- Screws on top of an air vent, clamps its valve cap down, and carries the outlet that can be shut by hand.
- Datum: the rim of the vent's cup, heights upward.
- The cup has an M38 x 1.5 external thread from -12 to 0.
- The valve cap's flange, 35.5 mm across, lies on the rim and is 3 mm thick. In its top an O-ring of 28.5 x 2 mm lies 1.6 deep and needs a flat face to seal on.
- Air comes up 10.4 mm off centre, into a recess 24 mm across in the valve cap's top.
- The outlet cap has an M6 x 0.75 internal thread, 8 mm long, then a 5.25 mm bore with a side hole. Screwed home on this part's top face, its rubber disc is 9.7 above that face and must be pressed by 0.3. Two turns open it.
- With the outlet shut, 20.7 bar can act from below.
- Outdoor use: none. 2,000 a year.

With the outlet shut this is a pressure lid, so it's turned in one piece from 316 bar, outlet nipple included, and blackened.

The inner face at 3 mm lands on the valve cap's flange and squeezes the O-ring to 1.6, or 20%. The roof above is 5 thick: 1.24 x 2.07 x (18.25 / 5)² = 34 MPa at 20.7 bar, and about twice that at the edge of the air hole. The skirt is 45 across, 3.5 mm thick round the thread, with a relief above the thread for the tool to run out.

The nipple stands 10 mm up, so it dents the outlet disc by the 0.3 asked for. It has an M6 x 0.75 thread with a 4.8 neck at its foot, and a 2.5 bore for the air. Its last 2.5 mm are only 4 across. Once the disc lifts, air passes over the tip into the cap's 5.25 bore and out by the side hole.

The part in CadQuery (millimetres):

```python
"""Vent cover; z = 0 lies 52 mm below the rim of the vent's cup, z rising."""

import cadquery as cq

COVER = 45
COVER_FROM = 35
COVER_TO = 60
CUP_RIM = 52
CUP_THREAD = 38
CUP_PITCH = 1.5
VALVE_TOP = 55
NIPPLE = 6
NIPPLE_LENGTH = 10
NIPPLE_BORE = 2.5
NIPPLE_TIP = 4
NIPPLE_TOP, NIPPLE_NECK, COVER_CORE = COVER_TO + NIPPLE_LENGTH, NIPPLE - 1.2, CUP_THREAD - CUP_PITCH
COVER_OUT = [(COVER - 2, COVER_FROM), (COVER, COVER_FROM + 1), (COVER, COVER_TO - 2.5), (COVER - 5, COVER_TO), (NIPPLE_NECK, COVER_TO),
             (NIPPLE_NECK, COVER_TO + 1.5), (NIPPLE, COVER_TO + 2.1), (NIPPLE, NIPPLE_TOP - 3.5), (NIPPLE_TIP, NIPPLE_TOP - 2.5),
             (NIPPLE_TIP, NIPPLE_TOP)]
COVER_IN = [(CUP_THREAD, COVER_FROM), (CUP_THREAD, CUP_RIM), (COVER_CORE, CUP_RIM), (COVER_CORE, VALVE_TOP),
            (NIPPLE_BORE, VALVE_TOP), (NIPPLE_BORE, NIPPLE_TOP)]
COVER_RELIEF = (CUP_THREAD + 0.3, CUP_RIM, VALVE_TOP - 0.5)

relief_d, relief_from, relief_to = COVER_RELIEF
relief = (
    cq.Workplane("XY", origin=(0, 0, relief_from))
    .circle(relief_d / 2)
    .extrude(relief_to - relief_from)
)

cover = (
    cq.Workplane("XZ")
    .polyline([(d / 2, z) for d, z in COVER_OUT + COVER_IN[::-1]])
    .close()
    .revolve(360, (0, 0, 0), (0, 1, 0))
    .cut(relief)
)

result = cover
```
